This cam lifts a 14 mm roller, 6.6 mm wide, to shut a nip, and must hold it there with the drive off. It sits on a 7.94 mm shaft with its inner face running against a bush, and the shaft's 2.5 mm cross hole lies 10.2 mm out from that face. The roller's centre has to stand 13.0 mm from the shaft's axis when open and 21.1 mm half a turn later, under 444 N; each cam may ask for 2.5 N m, and a floor lies 15 mm from the axis. The yearly need is 12,000.

Less the roller's 7 mm radius, the cam needs 6.0 mm at the heel and 14.1 mm at the lobe. An eccentric of 20.4 mm with 4.2 mm of throw gives the heel. A flat trims the lobe to 14.1 mm and forms the rest that holds the roller. Its ends are rounded to 5 mm. Torque is at most 444 × 4.2 = 1.9 N m before friction.

I press it from steel powder, sinter it, drill the cross hole and harden it. The cam is 6.2 mm wide, with a hub 8 mm long for the cross pin.

A full round hub of 11.6 mm would leave a step of only 0.2 mm at the heel, and a punch that thin would break. So the hub is a C, open toward the heel, and the step is at least 1.5 mm wide all round. The pin passes through both jaws.

The part in FreeCAD (millimetres):

```python
"""Cam. The face that runs on the bush lies on z = 0."""

import math

import FreeCAD as App
import Part
from FreeCAD import Vector

SHAFT_D = 5 / 16 * 25.4  # bright bar
SHAFT_BORE = 8.05  # of bushes and cams
HUB_PIN_D = 2.5  # ISO 8752
CAM_D = 20.4
CAM_THROW = 4.2
CAM_REST = 14.1  # a flat on the lobe, where the roller rests past centre while the nip is shut
CAM_REST_R = 5
CAM_W = 6.2
CAM_HUB = (11.6, 8)  # diameter, length
CAM_HUB_R = 0.3
CAM_HUB_JAW = (3, 0.6)  # height above the axis, radius: the hub is open toward the heel, which leaves the cam's face 1.5 wide or more all round
CAM_HUB_MOUTH = 100  # degrees between the jaws' tips, which meet the bore squarely
PRESSED_EDGE = (0.3, 0.2)  # chamfer of a sintered piece, and the flat in which it ends
CAM_PIN_Z = CAM_W + CAM_HUB[1] / 2
X, Y, Z = Vector(1, 0, 0), Vector(0, 1, 0), Vector(0, 0, 1)


def flatted(d, flat, r):
    """A face: a circle with a flat on its lower side, the flat's corners rounded to r."""
    u = math.sqrt((d / 2 - r) ** 2 - (flat - r) ** 2)
    centre = Vector(u, r - flat, 0)
    out = centre / centre.Length
    start = Vector(u, -flat, 0)
    end = out * (d / 2)
    middle = out - Y
    middle = centre + middle * (r / middle.Length)

    def other(p):
        return Vector(-p.x, p.y, p.z)

    return Part.Face(Part.Wire([
        Part.LineSegment(other(start), start).toShape(),
        Part.Arc(start, middle, end).toShape(),
        Part.Arc(end, Y * (d / 2), other(end)).toShape(),
        Part.Arc(other(end), other(middle), other(start)).toShape(),
    ]))


def pressed_wall(d, z0, z1, into):
    """A sintered piece's round wall from z0 to z1, with its broken edges; the metal lies inside (into = -1) or outside (+1)."""
    c, land = PRESSED_EDGE
    edge = [(d / 2 + into * (land + c), 0), (d / 2 + into * land, c), (d / 2, c)]
    return [*[(r, z0 + dz) for r, dz in edge], *[(r, z1 - dz) for r, dz in edge[::-1]]]


def pressed_bore(d, z0, z1):
    half = [(0, z0), *pressed_wall(d, z0, z1, 1), (0, z1), (0, z0)]
    face = Part.Face(Part.makePolygon([Vector(r, 0, z) for r, z in half]))
    return face.revolve(Vector(0, 0, 0), Z, 360)


def cam_outline():
    """An eccentric with a flat on its lobe, which points to -y."""
    return flatted(CAM_D, CAM_REST - CAM_THROW, CAM_REST_R).translated(Vector(0, -CAM_THROW, 0))


def cam_hub(length):
    """The hub before it is bored: a circle that is cut off on the heel's side, so that a jaw stands on either side of the shaft."""
    outline = flatted(CAM_HUB[0], *CAM_HUB_JAW).rotated(Vector(0, 0, 0), Z, 180)
    a = math.radians(CAM_HUB_MOUTH / 2)
    x, y = CAM_HUB[0] * math.sin(a), CAM_HUB[0] * math.cos(a)
    mouth = Part.Face(Part.makePolygon([Vector(0, 0, 0), Vector(x, y, 0), Vector(-x, y, 0), Vector(0, 0, 0)]))
    return outline.extrude(Z * length).cut(mouth.extrude(Z * length))


def cross_hole(z, d):
    return Part.makeCylinder(d / 2, 2 * SHAFT_D, Vector(-SHAFT_D, 0, z), X)


drilled = True

length = CAM_W + CAM_HUB[1]
cam = cam_outline().extrude(Z * CAM_W).fuse(cam_hub(length)).removeSplitter()

# the hub's foot on the cam's face
foot = [
    e for e in cam.Edges
    if all(abs(v.Z - CAM_W) < 1e-4 and math.hypot(v.X, v.Y) < CAM_HUB[0] / 2 + 1e-3 for v in e.Vertexes)
]
cam = cam.makeFillet(CAM_HUB_R, foot)
cam = cam.cut(pressed_bore(SHAFT_BORE, 0, length))
if drilled:
    cam = cam.cut(cross_hole(CAM_PIN_Z, HUB_PIN_D))

result = cam
Part.show(result)
```
